Design the plate from which a drone's payload hangs on four rubber dampers. Origin at the middle of its top face, in mm; y aft.

- Dampers: 8 mm necks button into the plate, which must be about 3 mm thick there. On the seats' upper faces the necks' centres lie at x ±45.7, y ±45.7, z -10.8. Their axes lean 25°, so that each seat falls away outward.
- Below: a payload receiver, 64 x 56 with its corners rounded to 4 mm, on M3 screws from above at x ±24, y ±20. The head of its lever's pivot, 7 across, stands up at (-27.5, 3).
- Through the plate: a cable in an 8 mm grommet at (0, 19) and a loop of 1 mm safety rope, down at (0, -20) and back up at (0, -11).
- Load: 3 kg at 3 g, or 22 N at each damper.
- Outdoors, -20 to 45 °C.
- 300 a year.

The four seats lean outward, so a flat plate will not do. A flat middle with four bent arms meets them with one cut blank and four equal bends.

The arms run out along the diagonals, 18 mm wide, and bend down by 25° at 40 mm from the centre. Their ends are round about the damper holes. The dampers pull the arms up, off the receiver, so each arm bends from its screw, 33.5 mm from the damper: 22 N bends it there with 737 N mm. Beside the screw's hole 14.6 x 3.04 mm of section is left, and that makes 33 MPa, a small part of what the sheet bears.

5052-H32 takes a 4 mm inside radius at this thickness, where 6061-T6 might crack. Laser and brake need no tooling of their own at 300 a year. The blank is tumbled, so no sharp edge cuts the rubber, then bent and anodised.

A 10 mm notch in the edge clears the pivot's head. The rope goes down by a 3 mm hole and comes back up by the 20 mm round window near the middle, so that it holds 4.5 mm of sheet between them.

The receiver's corners reach 40.8 mm out along the arms, and the bends start at 40 mm: whole arms would foul the corners by 0.07 mm. The seats' place and lean, with the 4 mm radius, fix the bends there. So a 6 mm hole through each arm, at x ±31, y ±27, takes away the sheet over the part of the corner that lies past 40 mm, with 0.4 mm to spare round it. The holes are cut with the blank; the bend draws them a little out of round, which does no harm. Beside each hole 12 x 3.04 mm of section is left, 23.6 mm from the damper: 22 N bends it with 520 N mm, and that makes 28 MPa, less than beside the screw.

CAD program (build123d, mm):

```python
"""Lower damper plate."""

import math
from build123d import *

CLEAR_M3 = 3.4
PLATE_T, PLATE_ARM, PLATE_BEND, PLATE_R, PLATE_DROOP, PLATE_LEG = 3.04, 18, 40, 4, 25, 30
PLATE_WINDOW, PLATE_WAY = (0, -4, 20), (0, 19, 8)  # x, y and diameter
LANYARD_HOLE = (0, -20, 3)
DAMPER_GAP = 10
DAMPER_NECK = 8
LOWER_LEG = PLATE_LEG - (DAMPER_GAP + PLATE_T) * math.tan(math.radians(PLATE_DROOP))
RECEIVER_HOLES = [(x, y) for x in (-24, 24) for y in (-20, 20)]
CAM_AT = (-27.5, 3)


def sin(angle):
    return math.sin(math.radians(angle))


def cos(angle):
    return math.cos(math.radians(angle))


def tan(angle):
    return math.tan(math.radians(angle))


def corners(x0, x1, y0, y1):
    return [(x1, y0), (x1, y1), (x0, y1), (x0, y0)]


def outline(points, radius=0, plane=Plane.XY):
    """A polygon with round corners; a third number gives a corner its own radius."""
    marks = []
    for k, point in enumerate(points):
        p, r = Vector(*point[:2]), point[2] if len(point) > 2 else radius
        a, b = ((Vector(*points[j % len(points)][:2]) - p).normalized() for j in (k - 1, k + 1))
        half = a.get_angle(b) / 2
        marks.append((p + a * (r / tan(half)), p + (a + b).normalized() * (r / sin(half) - r), p + b * (r / tan(half))) if r else (p, None, p))
    edges = []
    for (start, middle, end), following in zip(marks, marks[1:] + marks[:1]):
        if middle is not None:
            edges.append(Edge.make_three_point_arc(start, middle, end))
        if (following[0] - end).length > 1e-6:
            edges.append(Edge.make_line(end, following[0]))
    return plane.from_local_coords(Face(Wire(edges)))


def prism(points, z0, z1, radius=0, plane=Plane.XY):
    return Solid.extrude(outline(points, radius, plane.offset(z0)), plane.z_dir * (z1 - z0))


def rod(a, b, d):
    run = Vector(b) - Vector(a)
    return Solid.make_cylinder(d / 2, run.length, Plane(Vector(a), z_dir=run))


DOWN = (0, 0, -1)
AFT = (0, 1, 0)
SIDE = Plane.YZ


def plate_middle():
    """The flat middle of a damper plate, out to where its four arms bend."""
    points = []
    for turn in (45, 135, 225, 315):
        for along, across, radius in ((PLATE_BEND - 12, -PLATE_ARM / 2, 0), (PLATE_BEND, -PLATE_ARM / 2, 0), (PLATE_BEND, PLATE_ARM / 2, 0), (PLATE_BEND - 12, PLATE_ARM / 2, 0)):
            points.append((along * cos(turn) - across * sin(turn), along * sin(turn) + across * cos(turn), radius))
    return points


def arm_ends(leg):
    """The upper face of each arm at its damper."""
    return [Rot(0, 0, turn) * Pos(PLATE_BEND, 0, -PLATE_T - PLATE_R) * Rot(0, PLATE_DROOP, 0) * Pos(leg, 0, PLATE_T + PLATE_R) for turn in (45, 135, 225, 315)]


def plate_cuts(screws):
    return [*((x, y, CLEAR_M3) for x, y in screws), PLATE_WINDOW, PLATE_WAY, LANYARD_HOLE]


def damper_plate(leg, screws):
    """Its upper face lies at z = 0."""
    with BuildPart() as plate:
        extrude(outline(plate_middle()), PLATE_T, dir=DOWN)
        for turn, end in zip((45, 135, 225, 315), arm_ends(leg)):
            root = outline(corners(-PLATE_ARM / 2, PLATE_ARM / 2, -PLATE_T, 0), plane=SIDE.offset(PLATE_BEND))
            add(Rot(0, 0, turn) * Solid.revolve(root, PLATE_DROOP, Axis((PLATE_BEND, 0, -PLATE_T - PLATE_R), AFT)))
            tip = PLATE_ARM / 2
            add(end * prism([(-leg, -tip), (tip, -tip, tip), (tip, tip, tip), (-leg, tip)], -PLATE_T, 0))
            add(end * rod((0, 0, 0), (0, 0, -PLATE_T), DAMPER_NECK), mode=Mode.SUBTRACT)
        add([rod((x, y, 0), (x, y, -PLATE_T), d) for x, y, d in plate_cuts(screws)], mode=Mode.SUBTRACT)
    return plate.part


PIVOT_NOTCH = 10  # round the head of the lever's pivot
CORNER_HOLES = [(x, y, 6) for x in (-31, 31) for y in (-27, 27)]  # x, y and diameter; they clear the receiver's corners where the arms bend

with BuildPart() as plate:
    add(damper_plate(LOWER_LEG, RECEIVER_HOLES))
    add(rod((*CAM_AT, 0), (*CAM_AT, -PLATE_T), PIVOT_NOTCH), mode=Mode.SUBTRACT)
    add([rod((x, y, 0), (x, y, -2 * PLATE_T), d) for x, y, d in CORNER_HOLES], mode=Mode.SUBTRACT)  # deep enough for the bent sheet

result = plate.part
```
